Needed: the top cover of a mist head, which carries nine mist outlets and lets staff fill the tank. Heights are from its lower edge, radii from the head's axis.

- Below it stands a light ring of 201 mm outside radius. A liner of 197.8 mm outside radius reaches 3 mm up inside the cover.
- Nine outlet caps, 62 mm across with flat undersides, are spread round it and blow up and outward. Under each hangs an atomiser that needs a passage of 22 mm radius about the cap's centre.
- In the middle a clamp plate of 78 mm radius has its top at 62 mm, with four M4 threads at 44 mm radius on the diagonals. A filler neck with a 104 mm flange is screwed down onto it through the cover; its spigot is 49.6 mm across.
- The filler cap is 140 mm across and sits just above the cover.
- Exposed to peroxide mist, UV-C and daily wiping. 300 a year.

I form the dome from one sheet of ASA, which stands up to UV better than ABS, with a 3 mm wall and paint. As a shallow cone with round edges it leaves its tool straight upward.

The top is flat at 65 mm, so its underside rests on the clamp plate. The filler's flange then squeezes the wall against metal and doesn't bend it. The flat reaches out to about 80 mm radius, beyond the filler cap.

From there the cone falls at 25°, which aims the mist up and outward. At 146 mm radius stand nine flat seats, 62 mm across and 2 mm proud, so that the caps can be glued onto a true face. Where they are closest they stand 36° apart, 90 mm between centres. Their 48 mm holes pass the atomisers. The centre has a 51 mm hole and four 4.5 mm screw holes, all drilled in a jig.

The part in CadQuery (millimetres):

```python
"""Dome. Here z counts from the floor under the machine: the dome's lower edge lies at z = 1812."""

import math
import cadquery as cq

CLEAR = {3: 3.4, 4: 4.5, 5: 5.5, 6: 6.6, 8: 9.0}  # ISO 273 medium
WALL = 3
HEAD_R, HEAD_BAND_Z = 201, (1784, 1812)
DOME_Z, DOME_FLAT = 1877, 84
DOME_LINE = [(HEAD_R, HEAD_BAND_Z[1]), (HEAD_R - 0.4, 1822, 10), (DOME_FLAT, DOME_Z, 15), (20, DOME_Z)]
OUTLETS, OUTLET_R = (-144, -108, -72, -18, 18, 72, 108, 144, 180), 146
OUTLET_D = 62
OUTLET_SEAT = 2
OUTLET_HOLE = 48
FILLER_D, FILLER_SCREWS = 50, 44


def tan(angle):
    return math.tan(math.radians(angle))


def outline(points):
    """A polygon; a third number rounds that corner."""
    corners = [p[:2] for p in points]
    shape = cq.Sketch().polygon([*corners, corners[0]])
    for p in points:
        if len(p) > 2 and p[2] > 0:
            corner = cq.selectors.NearestToPointSelector((p[0], p[1], 0))
            shape = shape.reset().vertices(corner).fillet(p[2])
    return shape.reset()


def beside(points, gap):
    """The line that runs gap to the left of a rounded polyline."""
    ways = [(cq.Vector(*b[:2]) - cq.Vector(*a[:2])).normalized() for a, b in zip(points, points[1:])]
    line = []
    for p, a, b in zip(points, [ways[0], *ways], [*ways, ways[-1]]):
        shift = cq.Vector(-a.y - b.y, a.x + b.x) * (gap / (1 + a.dot(b)))
        radius = p[2] - math.copysign(1, a.cross(b).z) * gap if len(p) > 2 else 0
        line.append((p[0] + shift.x, p[1] + shift.y, radius))
    return line


def turned(points):
    """A solid of revolution about z from (radius, z) corners."""
    return cq.Workplane("XZ").placeSketch(outline(points)).revolve(360, (0, 0, 0), (0, 1, 0))


def filled(line):
    """The solid between a (radius, z) line and the axis."""
    return turned([(0, line[0][1]), *line, (0, line[-1][1])])


def outlet_places():
    """The nine flat seats on the dome."""
    (r0, z0, _), (r1, z1, _) = DOME_LINE[1:3]
    slope = math.degrees(math.atan2(z1 - z0, r0 - r1))
    seat = (
        cq.Location((0, -OUTLET_R, z0 + (r0 - OUTLET_R) * tan(slope)))
        * cq.Location((0, 0, 0), (1, 0, 0), slope)
        * cq.Location((0, 0, OUTLET_SEAT))
    )
    return [cq.Location((0, 0, 0), (0, 0, 1), a) * seat for a in OUTLETS]


def dome_solid(inset=0, below=0, proud=0):
    """All of it but the outlets' seats may stand proud."""
    dome = filled(beside([(HEAD_R + below / 25, HEAD_BAND_Z[1] - below), *DOME_LINE[1:]], inset - proud))
    top = OUTLET_D / 2 + 1.5 - inset * tan(15) + proud
    seat = filled([(top + 6 / tan(30), -6), (top, 0, 2 * WALL - inset), (5, 0)]).val()
    for at in outlet_places():
        dome = dome.union(seat.moved(at * cq.Location((0, 0, -inset))))
    return dome


skin, room = dome_solid(), dome_solid(WALL, 3)
dome = skin.cut(room)

outlet_hole = cq.Workplane("XY").circle(OUTLET_HOLE / 2).extrude(-6).val()
for at in outlet_places():
    dome = dome.cut(outlet_hole.moved(at))

dome = (
    dome.copyWorkplane(cq.Workplane("XY", origin=(0, 0, DOME_Z)))
    .circle((FILLER_D + 1) / 2)
    .polarArray(FILLER_SCREWS, 45, 360, 4)
    .circle(CLEAR[4] / 2)
    .cutBlind(-6)
)

result = dome
```
